Each folding propeller blade on a spraying drone turns on one of these, so 24,000 are needed a year. From the underside of the hub's lower plate, that plate is 8 mm thick with a 10 mm hole and a well beneath, 13.5 mm wide and 2.2 mm deep; the blade, 12 mm thick with a 10 mm bore, lies between plain washers above it, and an upper plate starts at 22.8 mm with a 10 mm recess 2.5 mm deep and an M6 bolt coming down through it. The blade weighs 135 g with its centre of mass about 195 mm from the rotor's axis, turns at 3,750 rpm at peak thrust and lifts 142 N, in rain and chemical mist.

The blade pulls outward with 0.135 x 0.195 x 393² = 4.1 kN. A bolt alone would take that across its thread, so I put a bush round it that is held at both ends. It is turned from 303 stainless bar, for the wet.

It is pressed into the lower plate from below at 10.03 mm, and a head 13 mm across and 2 mm high stops it from being drawn through. Above the plate it is 9.95 mm, so the blade can turn. Its top enters the upper plate's recess by 2.5 mm, and the M6 bolt clamps that plate onto it, so the blade itself is not squeezed.

Between the plates the free span is 14.8 mm. With the pull spread over the blade's 12 mm, the moment is 8.9 N m. The threaded section has 84 mm3, which gives 106 MPa. The thread is 11.5 mm deep, enough for the bolt.

The model, in build123d:

```python
"""Blade bush. The blade's pivot: pressed through the hub's lower plate from below and spigoted into the upper plate, so that the bolt carries no shear.
The underside of the lower plate lies at z = 87, and z points up."""

from collections import namedtuple
from math import radians, tan
from build123d import *

bell_top = 87
hub_seat_top = 95
hub_post_top = 109.8
blade_bush_d = 10
bush_head = (13, 2)
bush_spigot = 2.5
Z = Vector(0, 0, 1)
Drilled = namedtuple("Drilled", "at along d depth tap tap_depth sink ream", defaults=(0, 0, 0, 0))
coarse_pitch = {3: 0.5, 4: 0.7, 5: 0.8, 6: 1.0}


def tapped(at, along, size, depth):
    """A tapped hole, drilled three pitches deeper than its thread."""
    return Drilled(at, along, round(size - coarse_pitch[size], 1), depth + 3 * coarse_pitch[size] + 0.3 * size, size, depth)


def turning(corners):
    return 1 if sum(a[0] * b[1] - b[0] * a[1] for a, b in zip(corners, [*corners[1:], corners[0]])) > 0 else -1


def outline(corners, plane=Plane.XY):
    """A polygon; a corner with a third number is rounded to that radius."""
    with BuildSketch(plane) as sketch:
        Polygon(*[c[:2] for c in corners[::turning(corners)]], align=None)
        for c in corners:
            if len(c) > 2 and c[2]:
                fillet(sketch.vertices().sort_by_distance((c[0], c[1], 0))[0], c[2])
    return sketch.sketch


def half_section(corners):
    """Radius and height of a round piece, for a revolve about z."""
    return outline(corners, Plane.XZ)


def drill(holes):
    """Cuts drilled, reamed, tapped and countersunk holes from the part being built."""
    tools = []
    for h in holes:
        point = h.d / 2 / tan(radians(59))
        mouth = (h.tap or h.ream or h.d) / 2
        side = [(h.sink / 2, 0), (mouth, h.sink / 2 - mouth)] if h.sink else [(mouth, 0)]
        side += [(mouth, h.tap_depth), (h.d / 2, h.tap_depth), (h.d / 2, h.depth - point)] if h.tap else [(mouth, h.depth - point)]
        side += [(h.d / 2, h.depth - point)] if h.ream else []
        section = Face(Wire.make_polygon([(r, 0, z) for r, z in [(0, 0), *side, (0, h.depth)]]))
        tools.append(Solid.revolve(section, 360, Axis.Z).moved(Plane(Vector(h.at), z_dir=Vector(h.along)).location))
    add(tools, mode=Mode.SUBTRACT)


bush_foot, bush_top = bell_top + 0.2, hub_post_top + bush_spigot
bush_outside = [(bush_head[0] / 2, bush_foot), (bush_head[0] / 2, bush_foot + bush_head[1]), (blade_bush_d / 2 + 0.015, bush_foot + bush_head[1]), (blade_bush_d / 2 + 0.015, hub_seat_top - 0.5),
                (blade_bush_d / 2 - 0.025, hub_seat_top), (blade_bush_d / 2 - 0.025, bush_top - 0.4), (blade_bush_d / 2 - 0.425, bush_top)]
bush_hole = tapped((0, 0, bush_top), -Z, 6, 11.5)

with BuildPart() as bush:
    revolve(half_section([(0, bush_foot), *bush_outside, (0, bush_top)]), Axis.Z)
    drill([bush_hole])

result = bush.part
```
